The side of an electrical cabinet is 340 mm wide and 727 mm high, with 1.5 mm returns at both sides of the opening, and needs a door. From the lower front corner: the hinge axis lies 4 mm in front of the cabinet and 4.2 mm inside its side face, with two lift-off hinges at 37 and 692 mm height. A 19 mm cam lock with flats 16 mm apart goes 304 mm back and 357 mm up. Its cam turns 17.5 mm behind the face the lock sits on, and must catch behind the return. An earth lead ends on an M4 screw at the front, 8 mm outside the side face and 715 mm up. Mains voltage is inside; steam, fat and wiping outside. A technician lifts the door off for repairs. 150 a year.

The door should be light to lift off and still stay flat. I fold a shallow tray from 1 mm 304: a face of 340 × 725 mm with four walls, their corners welded shut. It weighs about 2.2 kg, and the walls keep the thin face stiff. It starts 2 mm above the cabinet's floor, so it doesn't scrape.

The depth follows from the lock. With 16 mm of door and 1.5 mm of return, the cam at 17.5 mm lies directly behind the return and holds the door shut.

The lock's hole is 19.3 mm with flats 16.3 apart, so the body can't turn with the key. A 4.5 mm hole halfway across the front wall takes the earth screw. Cut edges are broken by 0.25 mm, as the door is carried by them.

The door alone doesn't keep wiping water from the mains parts. With returns only at the opening's sides, a slot 2 mm high under the door leads straight in over the floor, and at the top the joint with the roof is open to the inside. So I ask the cabinet's designer for a 1.5 mm strip at the opening's foot and its head too, welded tight to the floor and the roof, between the returns. The one at the foot is flush with the returns, with its ends welded tight to them too, and 17 mm high. It stands 14 mm above the top of the door's lower wall, and water in front of it seeps out through the slot. The one at the head reaches only 6 mm down, and leans 4 mm out into the hollow of the door. Drops from an upright strip would fall in the plane of the opening, and partly behind the lower strip; from this one they fall onto the door's lower wall. Under the 2 mm roof it ends 719 mm up, and the earth lead crosses into the door below it, at 715 mm. The door needs no change for either strip. Steam-tight it needn't be, as the cabinet is aired through hooded slots anyway.

CAD program (CadQuery, mm):

```python
"""Door, in the machine's coordinates: the cabinet's lower front corner lies at (-388, 70, 263), y runs back, z up, and the door stands out toward -x."""

import math
import cadquery as cq

THIN = 1
PLATE = 3
CLEAR = {3: 3.4, 4: 4.5, 5: 5.5, 6: 6.6, 8: 9}
EDGE_BREAK, TAB_EDGE = 0.25, 9  # the break on cut edges, and the length from which they get it where tabs stand free
BEAM_TOP = 260
CAB_L = -388
CAB_FRONT = 70
CAB_REAR = 410
CAB_TOP = 990
DOOR_L = -404
CAB_FLOOR = BEAM_TOP + PLATE
LOCK_AT = (374, 620)
BOND_SCREWS = [(-362, 978), (-396, 978)]


def channel(width, length, depth, t):
    """A floor with two walls bent up toward +x, running along z; the walls reach past the bends at both ends."""
    middle = (False, True, True)
    inside = (
        cq.Workplane("XY", origin=(t, 0, 0))
        .box(depth, width - 2 * t, length + 2 * t, centered=middle)
        .edges("|Z and <X")
        .fillet(t)
    )
    walls = cq.Workplane("XY", origin=(2 * t, 0, 0)).box(
        depth - 2 * t, width, length + 2 * (t - 0.2), centered=middle
    )
    return (
        cq.Workplane("XY")
        .box(depth, width, length, centered=middle)
        .edges("|Z and <X")
        .fillet(2 * t)
        .union(walls)
        .cut(inside)
    )


def tray(width, height, depth, t):
    """A floor with four walls that meet corner to corner, for welding."""
    sides = channel(width, height - 4 * t, depth, t)
    ends = channel(height, width - 4 * t, depth, t).rotate((0, 0, 0), (1, 0, 0), 90)
    return sides.union(ends)


v0 = CAB_FLOOR + 2
door = tray(CAB_REAR - CAB_FRONT, CAB_TOP - v0, CAB_L - DOOR_L, THIN).translate(
    (DOOR_L, (CAB_FRONT + CAB_REAR) / 2, (v0 + CAB_TOP) / 2)
)

# cam lock, 19 x 16
r, h = 19.3 / 2, 16.3 / 2
w = math.sqrt(r**2 - h**2)
lock = (
    cq.Workplane("YZ", origin=(DOOR_L, *LOCK_AT))
    .moveTo(-w, -h)
    .lineTo(w, -h)
    .threePointArc((r, 0), (w, h))
    .lineTo(-w, h)
    .threePointArc((-r, 0), (-w, -h))
    .close()
    .extrude(THIN)
)
bond = (
    cq.Workplane("XZ", origin=(0, CAB_FRONT, 0))
    .pushPoints(BOND_SCREWS[1:])
    .circle(CLEAR[4] / 2)
    .extrude(-THIN)
)
door = door.cut(lock).cut(bond)

# square edges broken on both faces: the walls' rims and ends, then the lock's hole
door = door.edges(">X or |X").filter(lambda e: e.Length() > TAB_EDGE).chamfer(EDGE_BREAK)
around_lock = cq.selectors.BoxSelector(
    (DOOR_L - 1, LOCK_AT[0] - 10, LOCK_AT[1] - 10),
    (DOOR_L + 2 * THIN, LOCK_AT[0] + 10, LOCK_AT[1] + 10),
)
door = door.edges(around_lock).filter(lambda e: e.Length() > TAB_EDGE).chamfer(EDGE_BREAK)

result = door
```
